- One of four soft mounts that carry a 10 g camera pod on a drone.
- Below: a 4 mm hole in a 2 mm plate. Above: a 4 mm hole in a 1.2 mm deck. The facing surfaces are 4.5 mm apart.
- It must hold in both holes by itself and go in by hand.
- The rotors shake the plate at 333 Hz in hover. At most a fifth of that may reach the pod.
- Other stops limit the pod's travel to 1 mm sideways and fore and aft. There is no such stop up or down.
- 0 to 40 °C, damp air.
- 80,000 a year.

To pass a fifth at most, the pod must float well below 333 Hz. I aim at 100 Hz, where 1 / (3.33² - 1) = a tenth gets through. For 10 g on four mounts that takes (2π x 100)² x 0.010 / 4 = 1 N/mm each.

A solid plug of this size would be far too stiff, so it is a hollow ball in silicone of 25 Shore A, 6.4 mm across, with a wall of about 1 mm at its waist and thinner shoulders. The stiffness is an estimate to be tested.

A 4 mm neck at each end fills the hole, and a 5.6 mm flange beyond it holds the mount in place. The flange is soft enough to be pulled through. In a crash it must also hold the pod against an upward pull, which no 1 mm stop limits; the force at which it slips out is still to be tested.

The hollow is 4.5 mm wide behind a 3 mm bore. The neck therefore stretches by half when the piece is stripped from its core pin, which this silicone bears.

CAD program (build123d, mm):

```python
"""Damper."""

from functools import cache
from build123d import *

PLATE_T = 2
BALL_D, BALL_H, DAMPER_NECK, DAMPER_SEAT, DAMPER_FLANGE, FLANGE_T = 6.4, 4.5, 4, 4.6, 5.6, 1
DAMPER_BORE, DAMPER_SHOULDER = 3, 0.8  # thin shoulders give 1 N/mm each, so that the pod floats at about 100 Hz
DAMPER_HOLLOW = 1.5 * DAMPER_BORE  # the neck stretches by half as it is stripped from its mandrel
CRADLE_T = 1.2


@cache
def make_damper():
    """Hollow silicone ball, 25 Shore A; z = 0 is the plate's top face."""
    seat, neck, flange, bore, high = DAMPER_SEAT / 2, DAMPER_NECK / 2, DAMPER_FLANGE / 2, DAMPER_BORE / 2, BALL_H + CRADLE_T
    with BuildPart() as damper:
        with BuildSketch(Plane.XZ):
            with BuildLine():
                Polyline((bore, 0), (bore, -PLATE_T - FLANGE_T), (flange - 0.5, -PLATE_T - FLANGE_T), (flange, -PLATE_T - 0.5), (flange, -PLATE_T), (neck, -PLATE_T), (neck, 0), (seat, 0))
                ThreePointArc((seat, 0), (BALL_D / 2, BALL_H / 2), (seat, BALL_H))
                Polyline((seat, BALL_H), (neck, BALL_H), (neck, high), (flange, high), (flange, high + 0.6), (flange - 0.4, high + FLANGE_T), (bore, high + FLANGE_T), (bore, BALL_H))
                Polyline((bore, BALL_H), (DAMPER_HOLLOW / 2, BALL_H - DAMPER_SHOULDER), (DAMPER_HOLLOW / 2, DAMPER_SHOULDER), (bore, 0))
            make_face()
        revolve(axis=Axis.Z)
    return damper.part


result = make_damper()
```
